This is the hand-turned nut that opens and closes a gear puller's jaws. It runs along a threaded sleeve and takes a cage with it, both ways, while the cage itself does not turn.

Datum: the rear face of the cage's end plate, which is 6 mm thick with a 35.4 mm bore. The sleeve is threaded 1-12 UNF. With the jaws closed, the head's boss ends 12.5 mm in front of the datum, and the handle should stop against it after another 1 to 2 mm. With the jaws open, the sleeve ends only 3 mm behind the datum, and at least 10 mm of thread must still be in mesh. The forcing screw's hexagon can come up against the handle's rear, so keep within 20 mm behind the datum.

The cage pushes back with 1.6 kN. Oily hands, no gloves; 4,000 a year.

The handle has to push the plate, pull it, and still have thread when the sleeve nearly runs out. A spigot through the plate answers all three.

The spigot is 35 mm across and 11.1 mm long. The hub's shoulder pushes the plate forward; a DIN 471 circlip in a 33 mm groove pulls it back, with 0.6 mm of end play. With the 18 mm hub, the thread is 29 mm long, and at the open end about 12 mm is still in mesh. Closed, the spigot meets the boss after 1.4 mm.

The arms span 174 mm. At friction 0.12, 1.6 kN needs about 3 N m at the thread and 4 N m at the shoulder, some 45 N from each hand. They are 7 mm thick and taper from 17 to 14 mm in width, with rounded edges for bare hands.

It is C45, drop forged with the arms flat. Hub and arms have 5 degrees of draft. The spigot, shoulder and thread are machined, and the piece is blackened.

The model, in CadQuery:

```python
"""T-handle."""

import cadquery as cq

INCH = 25.4
SLEEVE_D = INCH
RING_T = 6
HUB_D, HUB_L = 44, 18
ARM_L, ARM_Z, ARM_T, ARM_ROOT_W, ARM_TIP_W = 87, 10.5, 7, 17, 14
HANDLE_DRAFT = 5
HANDLE_EDGE = 1.5
HANDLE_BLEND = 2
SPIGOT_D, SPIGOT_CHAMFER, SPIGOT_STOCK, END_PLAY = 35, 0.5, 1.5, 0.5
GROOVE_D, GROOVE_W, GROOVE_EDGE = 33, 1.6, 3  # for a circlip DIN 471 35 x 1.5
GROOVE_Z = -RING_T - END_PLAY
SPIGOT_L = -GROOVE_Z + GROOVE_W + GROOVE_EDGE


def handle_forging():
    """Hub and arms as they leave the dies, which part in the middle of the arms."""
    parting = (0, 0, ARM_Z)
    outline = [
        (0, ARM_ROOT_W / 2),
        (-ARM_L, ARM_TIP_W / 2),
        (-ARM_L, -ARM_TIP_W / 2),
        (0, -ARM_ROOT_W / 2),
        (ARM_L, -ARM_TIP_W / 2),
        (ARM_L, ARM_TIP_W / 2),
        (0, ARM_ROOT_W / 2),
    ]
    arms = cq.Sketch().polygon(outline).vertices("<X or >X").fillet(2 * HANDLE_EDGE)
    hub = (
        cq.Workplane(cq.Plane(origin=parting, xDir=(0, 1, 0), normal=(0, 0, 1)))
        .circle(HUB_D / 2)
        .extrude(ARM_Z + SPIGOT_L + SPIGOT_STOCK, taper=HANDLE_DRAFT)
    )
    above_hub = cq.Workplane("XY", origin=(0, 0, HUB_L)).circle(HUB_D).extrude(HUB_D)
    # the edges where the arms run into the hub
    roots = cq.selectors.BoxSelector(
        (-HUB_D / 2, -HUB_D / 2, ARM_Z + 0.1),
        (HUB_D / 2, HUB_D / 2, ARM_Z + ARM_T / 2 + 0.1),
    )
    return (
        cq.Workplane("XY", origin=parting)
        .placeSketch(arms)
        .extrude(ARM_T / 2, taper=HANDLE_DRAFT)
        .faces(">Z")
        .edges()
        .fillet(HANDLE_EDGE)
        .union(hub)
        .edges(roots)
        .fillet(HANDLE_BLEND)
        .mirror("XY", parting, union=True)
        .cut(above_hub)
        .faces("<Z or >Z")
        .edges()
        .fillet(HANDLE_BLEND)
    )


spigot, groove, c = SPIGOT_D / 2, GROOVE_D / 2, SPIGOT_CHAMFER
turned_spigot = (
    cq.Workplane("XZ")
    .polyline([
        (0, 0),
        (0, -SPIGOT_L),
        (spigot - c, -SPIGOT_L),
        (spigot, c - SPIGOT_L),
        (spigot, GROOVE_Z - GROOVE_W),
        (groove, GROOVE_Z - GROOVE_W),
        (groove, GROOVE_Z),
        (spigot, GROOVE_Z),
        (spigot, 0),
    ])
    .close()
    .revolve(360, (0, 0, 0), (0, 1, 0))
)
handle = (
    handle_forging()
    .cut(cq.Workplane("XY").circle(HUB_D).extrude(-HUB_D))
    .union(turned_spigot)
    .faces(">Z")
    .workplane(origin=(0, 0, 0))
    .hole(SLEEVE_D)
)

result = handle
```
